Please design the top half of a toy quadcopter's airframe. Datum: craft centre, on the seam with the lower frame; nose toward -y.

- The frame's outline, to be matched flush: four rings of 27.6 mm outer and 22.8 mm bore radius at (±34.3, ±34.3), a waist 36.4 wide at y = 0, nose to y = -41.6, tail points to y = 39.3.
- At (±52.1, ±52.1) and (±19.2, ±9.2) the frame has sockets 3.0 across and 1.1 deep. Tapping screws 1.4 x 4 come up through them, heads seated 2.1 below the seam.
- Blades sweep 20.8 radius over each ring's bore, their tips 4.2 to 5.0 above the seam.
- Each ring houses a springy LED strip, 148 x 2.2 x 0.2, bent to 25 radius just above the seam. Four ledges in each of the frame's rings end 0.1 below the seam, under the strip.
- A canopy stands 3.8 above the seam, with screws from below at (0, -26) and (0, 22.5). Its foot is about 21 half-wide at y = -10, 15 at y = 0 and 16.5 at y = 13.
- Electronics rise 6.6 within |x| < 11.5, y -18 to 14.

The craft weighs 57 g and falls 2 m onto hard floors. 200,000 a year.

The shell must close the rings, hold the lights and stay light, because it spans the whole craft. I injection mould it in ABS, which takes knocks, with 0.95 mm skins and 1.05 mm bore walls.

Each ring is a channel, open downward, with a quarter-round outside. Closed by the frame it becomes a hollow section, stiff for its weight. The bore is 23 mm in radius at the seam: 2.2 mm clear of the blades, and 0.2 mm wider than the frame's. The blade tips pass 0.4 mm above the ring's top, so the ring fends off walls, but not fingers from above.

Eight ribs per ring end at 25 mm radius. The strip springs out against them, the frame's ledges shut it in from below, and it needs no glue.

Spigots of 2.7 mm enter the frame's 3.0 mm sockets and locate the halves. The screws enter them by 3 mm, point included.

An opening under the canopy, up to 30.4 mm wide, lets the electronics through and saves weight. The two tail fins are cored from below, since solid ones would be up to 2.9 mm thick, three times the skin, and sink. Each core runs from y = 25 to 36.5 and follows the fin's sloping top, within walls of 0.9 to 1.1 mm. Only the fin's two ends stay solid, about 2.2 mm thick in front and 1.8 mm behind, and may still sink a little. The mould's core is 0.6 mm wide at its front end; further forward it would be too thin to last. Most walls lean 1 degree or more to release from the mould.

CAD program (build123d, mm):

```python
"""Upper shell. The brief's datum, on the seam, lies at z = 26.2 here."""

import math
from functools import cache
from build123d import *

WALL, SKIN, RING_WALL = 1, 0.95, 1.05
DRAFT = 0.02  # lean of upright walls, a little over 1 degree
ARM = 34.3  # rotor axes from the middle, along x and along y
RING_R = 27.6
RING_H = 7.6
SEAM = 26.2  # upper shell meets lower frame
DECK = SEAM + RING_H / 2
UPPER_BORE_R = 23
BORE_LEAN = 0.05
NOSE_TIP, NOSE_R, NOSE_FLANK, NOSE_ROOT, NOSE_ROOT_R = -41.6, 4.8, 30, -22, 10.5
WAIST, WAIST_R, WAIST_FLANK = 18.2, 4.2, 30
END_BLEND = 7  # between the rings, inside nose and tail
TAIL_END = 33
FIN_ROOT, FIN_TIP, FIN_HEEL, FIN_TOE = (2.9, TAIL_END), (5.4, 39.3), (8.8, 35.3), (10, 21.9)
ROTORS = {"front right": (-1, -1), "front left": (1, -1), "rear left": (1, 1), "rear right": (-1, 1)}
TAIL = [(0, 19), (9.6, 19), FIN_TOE, FIN_HEEL, FIN_TIP, FIN_ROOT, (0, TAIL_END)]
TAIL_RELIEF = [(0, 22), (9.6, 22), (9.6, 34.6), (6, 34.6), (4.5, 31), (0, 31)]  # blunts the ridge between the tail's room and the rings'
FIN = [(8.85, 20.2), FIN_TOE, FIN_HEEL, FIN_TIP, FIN_ROOT, (4.1, 32.3)]
FIN_ROOM = [(8, 25), (8.6, 25), (7.7, 34.8), (6.35, 36.5), (5.45, 36.5), (4.45, 33.8), (5.05, 32.7)]  # cores the fin against sink; 0.6 wide in front, for the mould's sake
FIN_RIDGE = [(8.85, 20.2, 32.8), (*FIN_TIP, 31.6)]
FIN_FOOT = [(*FIN_ROOT, 31.1), (9.3, 30, 30.2)]  # a point on the inner facet, one on the outer
TRANSOM, TRANSOM_TOP = [(0, 32.2), (4.3, 32.2), (4.3, 32.6), FIN_ROOT, (0, TAIL_END)], 31
HATCH = [(0, -23), (8, -23), (15.2, -13.8), (15.2, -7), (12, -2), (12, 2), (14.6, 7), (15.2, 13.8), (9, 18), (0, 19.5)]  # opening under the canopy
HIP_RIM = [(15.1, 4.4), (17.5, 13, 0.55), (16.3, 18, 0.2), (15.55, 17.7), (16.5, 13, -0.2), (14.05, 4.6, -0.5)]
BACK_CROWN = (0, -4.5, 37.6, 31, 100)
PLINTH = [(0, -39.6), (3.5, -37.6, 0.45), (4.2, -32.4), (8.4, -28.3), (0, -28.3)]
BAY_WALL = 1.15
SCREW_L = 4
PILOT_D = 1.1
CLEAR_D = 1.7
BOSS_D = 3.2
SPIGOT_D = 2.7
SHELL_SEAT = 24.1  # under the heads of the screws that close the airframe
RING_SCREW_R, WAIST_SCREW = 25.2, (19.2, 9.2)
CANOPY_SCREWS = [(0, -26), (0, 22.5)]
STRIP_R = 25
STRIP_RIBS = (16, 57, 102, 147)
PODS = {name: Location((sx * ARM, sy * ARM, 0), (0, 0, math.degrees(math.atan2(-sy, -sx)))) for name, (sx, sy) in ROTORS.items()}
RING_SCREWS = [(sx * (ARM + RING_SCREW_R / math.sqrt(2)), sy * (ARM + RING_SCREW_R / math.sqrt(2))) for sx, sy in ROTORS.values()]
SHELL_SCREWS = RING_SCREWS + [(sx * WAIST_SCREW[0], sy * WAIST_SCREW[1]) for sx, sy in ROTORS.values()]


def outline(points, z, inset=0.0, rise=0.0, lean=DRAFT):
    """The outline as a face at height z, each edge moved in by inset and by its lean over rise."""
    rows = [(*p, *(0, lean)[len(p) - 2:]) for p in points]
    if rows[0][0] == 0:
        rows = rows[1:] + [(-a[0], a[1], *b[2:]) for a, b in zip(rows[-2::-1], rows[::-1])]
    edges = []
    for a, b in zip([rows[-1], *rows], rows):
        run = Vector(b[:2]) - Vector(a[:2])
        inward, turn = Vector(-run.Y, run.X).normalized(), 2 * math.degrees(math.atan(2 * b[2] / run.length))
        move = inset * math.hypot(1, b[3]) + rise * b[3]
        edges.append((Vector(*b[:2], z), inward.rotate(Axis.Z, -turn), inward.rotate(Axis.Z, turn), move, Vector(*a[:2], z) + run / 2 + inward * (move - b[2]) if b[2] else None))
    corners = []
    for (corner, _, m, p, _), (_, n, _, q, _) in zip(edges, [*edges[1:], edges[0]]):
        cross = m.X * n.Y - m.Y * n.X
        corners.append(corner + (Vector(p * n.Y - q * m.Y, q * m.X - p * n.X) / cross if abs(cross) > 1e-6 else m * p))
    return Face(Wire([Edge.make_three_point_arc(a, edge[4], b) if edge[4] is not None else Edge.make_line(a, b) for a, b, edge in zip([corners[-1], *corners], corners, edges)]))


def block(points, z0, z1, inset=0.0, level=None, lean=DRAFT):
    """A block with leaning walls from z0 to z1, whose outline is given at level (at z0 if left out)."""
    level = z0 if level is None else level
    with BuildPart() as part:
        loft([outline(points, z, inset, z - level, lean) for z in (z0, z1)], ruled=True)
    return part.part


def turned(profile, span=360):
    """A solid of revolution about z from (radius, height) corners; a sector lies evenly about +x."""
    with BuildPart() as part:
        with BuildSketch(Plane.XZ.rotated((0, 0, -span / 2))):
            Polygon(*profile, align=None)
        revolve(axis=Axis.Z, revolution_arc=span)
    return part.part


def post(d, z0, z1, lean=DRAFT):
    """A round post of diameter d at its free end z1, thicker toward its root z0."""
    return turned([(0, z0), (d / 2 + lean * abs(z1 - z0), z0), (d / 2, z1), (0, z1)])


@cache
def crown(shape, lift=0.0):
    """All that lies under a doubly curved crown, raised by lift."""
    x, y, z, across, along = shape
    half, sweep = 0.85 * min(across, 42), math.degrees(math.asin(min(45 / along, 0.7)))
    radius = across + lift
    cosine = math.sqrt(1 - (half / radius) ** 2)
    shoulder = along - across + radius * cosine
    with BuildPart() as part:
        with BuildSketch(Plane(origin=(x, y, z - along), x_dir=(1, 0, 0), z_dir=Vector(0, -1, 0).rotate(Axis.X, -sweep))):
            with BuildLine():
                Bezier((-half, shoulder), (0, along - across + radius / cosine), (half, shoulder), weights=[1, cosine, 1])  # a true arc
                Polyline((half, shoulder), (half, along - 25), (-half, along - 25), (-half, shoulder))
            make_face()
        revolve(axis=Axis((x, y, z - along), (1, 0, 0)), revolution_arc=2 * sweep)
    return part.part


def facet(a, b, c, drop=0.0):
    """The plane through three points, looking up, lowered by drop."""
    normal = (Vector(b) - Vector(a)).cross(Vector(c) - Vector(a))
    return Plane(origin=a, z_dir=normal if normal.Z > 0 else -normal).offset(-drop)


def meet(a, to_a, b, to_b):
    """The point at these distances from a and from b, left of the way from a to b."""
    run = b - a
    along = (to_a ** 2 - to_b ** 2 + run.length ** 2) / (2 * run.length)
    return a + run.normalized() * along + Vector(-run.Y, run.X).normalized() * math.sqrt(to_a ** 2 - along ** 2)


def chain(circles, inset):
    """A plan of tangent arcs from (centre, radius) on the left side, nose first. Hollow arcs have a negative radius."""
    circles = [(c, r - inset) for c, r in [*circles, *((Vector(-c.X, c.Y), r) for c, r in circles[-2:0:-1])]]
    touches = [a + (b - a) * (r / (r - s)) for (a, r), (b, s) in zip(circles, [*circles[1:], circles[0]])]
    with BuildSketch() as plan:
        with BuildLine():
            for (centre, r), start, end in zip(circles, [touches[-1], *touches], touches):
                first, last = (math.degrees(math.atan2((p - centre).Y, (p - centre).X)) for p in (start, end))
                CenterArc(centre, abs(r), first, (last - first) % 360 if r > 0 else -((first - last) % 360))
        make_face()
    return plan.sketch


def cushion(circles, height, side, inset):
    """That plan, raised from the seam with a fully rounded edge. A room reaches 1 past the seam."""
    past = bool(inset)
    with BuildPart() as part:
        extrude(chain(circles, inset).moved(Location((0, 0, SEAM - side * past))), amount=height - inset + past, dir=(0, 0, side))
        fillet(part.edges().group_by(Axis.Z)[-1 if side > 0 else 0], height - 1.05 * inset - 0.05)
    return part.part


@cache
def hull(side, inset=0.0):
    """The airframe above (side 1) or below (side -1) the seam, without its bores; with an inset, the room in it."""
    ring, waist, tip, root = Vector(ARM, ARM), Vector(WAIST + WAIST_R, 0), Vector(0, NOSE_TIP + NOSE_R), Vector(0, NOSE_ROOT)
    rear = [(meet(ring, RING_R + WAIST_FLANK, waist, WAIST_FLANK - WAIST_R), -WAIST_FLANK), (ring, RING_R), (meet(ring, RING_R + END_BLEND, Vector(-ARM, ARM), RING_R + END_BLEND), -END_BLEND)]
    rings = [*((Vector(c.X, -c.Y), r) for c, r in rear[::-1]), (waist, -WAIST_R), *rear]
    nose = [(tip, NOSE_R), (meet(tip, NOSE_FLANK - NOSE_R, root, NOSE_FLANK - NOSE_ROOT_R), NOSE_FLANK), (root, NOSE_ROOT_R)]
    with BuildPart() as part:
        add(cushion(rings, RING_H / 2, side, inset))
        add(cushion(nose, RING_H / 2 - 0.1, side, inset))
        add(block(TAIL, SEAM - side * bool(inset), SEAM + side * (RING_H / 2 - inset), inset, SEAM, side * DRAFT))
        if inset:
            add(block(TAIL_RELIEF, SEAM - side, SEAM + 2 * side, level=SEAM, lean=side * DRAFT))
    return part.part


def bore_at(z, r=UPPER_BORE_R):
    return r + BORE_LEAN * (z - SEAM)


def fin_room():
    """A fin's core, which ends one skin below the fin's facets."""
    with BuildPart() as part:
        add(block(FIN_ROOM, SEAM + 1, DECK + 2, level=DECK))
        for foot in FIN_FOOT:
            split(bisect_by=facet(*FIN_RIDGE, foot, SKIN), keep=Keep.BOTTOM)
    return part.part


def ring_ribs(inner, root, edge, angles):
    """Ribs across a ring's channel, from that radius outward, at these angles to each side of the line from the ring's centre to the craft's."""
    one = rib((inner, 0), (RING_R - SKIN / 2, 0), root, edge, SKIN)
    return [one.rotate(Axis.Z, side * a) for a in angles for side in (-1, 1)]


def rib(a, b, z0, z1, thick=BAY_WALL):
    """A drafted rib from a to b in plan, with its free edge at z1."""
    with BuildPart() as part:
        for z in (z0, z1):
            with BuildSketch(Plane.XY.offset(z)):
                with Locations((Vector(a) + Vector(b)) / 2):
                    grow = DRAFT * abs(z1 - z)
                    Rectangle(*((abs(q - p) or thick) + grow for p, q in zip(a, b)))
        loft(ruled=True)
    return part.part


with BuildPart() as room:
    add(hull(1, SKIN))
    with Locations(*PODS.values()):
        add(turned([(0, SEAM - 2), (bore_at(SEAM - 2) + RING_WALL, SEAM - 2), (bore_at(DECK) + RING_WALL, DECK), (0, DECK)]), mode=Mode.SUBTRACT)  # ring walls
        add(ring_ribs(STRIP_R, DECK, SEAM + 0.2, STRIP_RIBS), mode=Mode.SUBTRACT)
    with Locations(*RING_SCREWS):
        add(post(BOSS_D + 0.2, DECK, SEAM - 2), mode=Mode.SUBTRACT)  # these bosses bridge the channel
with BuildPart() as fin:
    add(block(FIN, DECK, DECK + 4, level=SEAM))
    for foot in FIN_FOOT:
        split(bisect_by=facet(*FIN_RIDGE, foot), keep=Keep.BOTTOM)
with BuildPart() as rim:
    add(block(HIP_RIM, DECK - WALL / 2, DECK + 5, level=DECK))
    add(crown(BACK_CROWN, -0.1), mode=Mode.INTERSECT)
with BuildPart() as shell:
    add(hull(1))
    add(block(PLINTH, SEAM + 1, DECK, 0, DECK, 0.2))  # plinth under the canopy's nose
    add(room.part, mode=Mode.SUBTRACT)
    with Locations(*PODS.values()):
        add(turned([(0, SEAM - 1), (bore_at(SEAM - 1), SEAM - 1), (bore_at(DECK - 0.3), DECK - 0.3), (bore_at(DECK) + 0.35, DECK + 0.1), (0, DECK + 0.1)]), mode=Mode.SUBTRACT)
    extrude(outline(HATCH, DECK + 1), amount=-WALL - 1.5, mode=Mode.SUBTRACT)
    for trim in (fin.part, rim.part):
        add([trim, trim.mirror(Plane.YZ)])
    add([fin_room(), fin_room().mirror(Plane.YZ)], mode=Mode.SUBTRACT)
    add(block(TRANSOM, DECK, TRANSOM_TOP, 0.02, SEAM))
    with Locations(*SHELL_SCREWS[len(RING_SCREWS):]):
        add(post(BOSS_D, DECK - WALL / 2, SEAM))
    with Locations(*SHELL_SCREWS):
        add(turned([(0, SEAM + 0.5), (SPIGOT_D / 2, SEAM + 0.5), (SPIGOT_D / 2, SHELL_SEAT + WALL + 0.3), (SPIGOT_D / 2 - 0.3, SHELL_SEAT + WALL), (0, SHELL_SEAT + WALL)]))  # locating spigots
        add(post(PILOT_D, SHELL_SEAT, SHELL_SEAT + SCREW_L + 0.5, 0), mode=Mode.SUBTRACT)
    with Locations(*CANOPY_SCREWS):
        add(post(CLEAR_D, SEAM, DECK + 1, 0), mode=Mode.SUBTRACT)

result = shell.part
```
